Two upright legs at the rear of an etch module carry its gas box; 60 a year. Each stands on a steel rail 100 mm deep and 50 mm high. Measured from the centre of its foot, a 50 mm wide, 200 mm long head rail lies on top at 1,175 mm, flush at the rear. A 50 mm square cross rail meets the inner face at 1,152 mm, 20 mm ahead of centre. Each bears 20 kg of gas box, centred 50 mm ahead, and up to 12 kg of shelf. On one leg two M6 bolts from behind, 20 mm apart at 163 mm, hold a 5 kg water block on the front face, and a plate with 6 kg of fittings joins the inner face at 672 mm, centred some 210 and 280 mm ahead. The other takes M5 cable mounts on its inner face, 30 mm ahead, at 270, 620 and 970 mm.

The load is small: about 420 N down and 40 N m of bending, roughly 3 MPa even at the bolt holes. The neighbours therefore choose the section. I saw it from 100 × 50 × 3 mm S235 box, which covers the full depth of the rail below and the width of the head above, so the welds at both ends have a wall to land on. The cross rail reaches 1,177 mm, 2 mm above the leg, so its upper weld lands on the side of the head, once that is in place.

Bolts through a hollow section would pull its walls together. The two holes are therefore 12 mm, to take welded-in sleeves that the M6 bolts clamp instead. The cable mounts need little, and M5 threads in the 3 mm wall will do.

Once both ends are welded and the M5 threads plugged for coating, the tube is closed, so a 4 mm vent sits 40 mm above the foot. The bolt holes are symmetrical about the leg's centre, so one piece, turned half round, serves left and right. It is powder-coated with the frame.

The part in CadQuery (millimetres):

```python
"""Leg."""

import cadquery as cq

TUBE, TUBE_WALL, TUBE_R, LEG_W, HEAD_H = 50, 3, 5, 100, 30
BASE_Z = 80
BASE_TOP = BASE_Z + TUBE
LEG_SLEEVE, VENT_D, VENT_AT = (12, 7), 4, 40  # crush sleeves, and the vents of closed tubes
GAS_Z = 1335
HEADER_BOLT_Z = 293
HEADER_BOLTS_X = (-10, 10)
LEG_TIE_Y = -30
LEG_TIES = (400, 750, 1100)


def slab(w, l, r, length):
    return cq.Workplane("XY").rect(w, l).extrude(length).edges("|Z").fillet(r)


def box_section(w, h, length):
    bore = slab(w - 2 * TUBE_WALL, h - 2 * TUBE_WALL, TUBE_R - TUBE_WALL, length)
    return slab(w, h, TUBE_R, length).cut(bore)


header_bolts = (
    cq.Workplane("XZ", origin=(0, LEG_W / 2, 0))
    .pushPoints([(x, HEADER_BOLT_Z - BASE_TOP) for x in HEADER_BOLTS_X])
    .circle(LEG_SLEEVE[0] / 2)
    .extrude(LEG_W)
)
leg_ties = (
    cq.Workplane("YZ", origin=(-TUBE / 2, 0, 0))
    .pushPoints([(LEG_TIE_Y, z - BASE_TOP) for z in LEG_TIES])
    .circle(5 / 2)
    .extrude(TUBE_WALL)
)
vent = (
    cq.Workplane("XZ", origin=(0, LEG_W / 2, 0))
    .center(0, VENT_AT)
    .circle(VENT_D / 2)
    .extrude(TUBE_WALL)
)

result = (
    box_section(TUBE, LEG_W, GAS_Z - HEAD_H - BASE_TOP)
    .cut(header_bolts)
    .cut(leg_ties)
    .cut(vent)
)
```
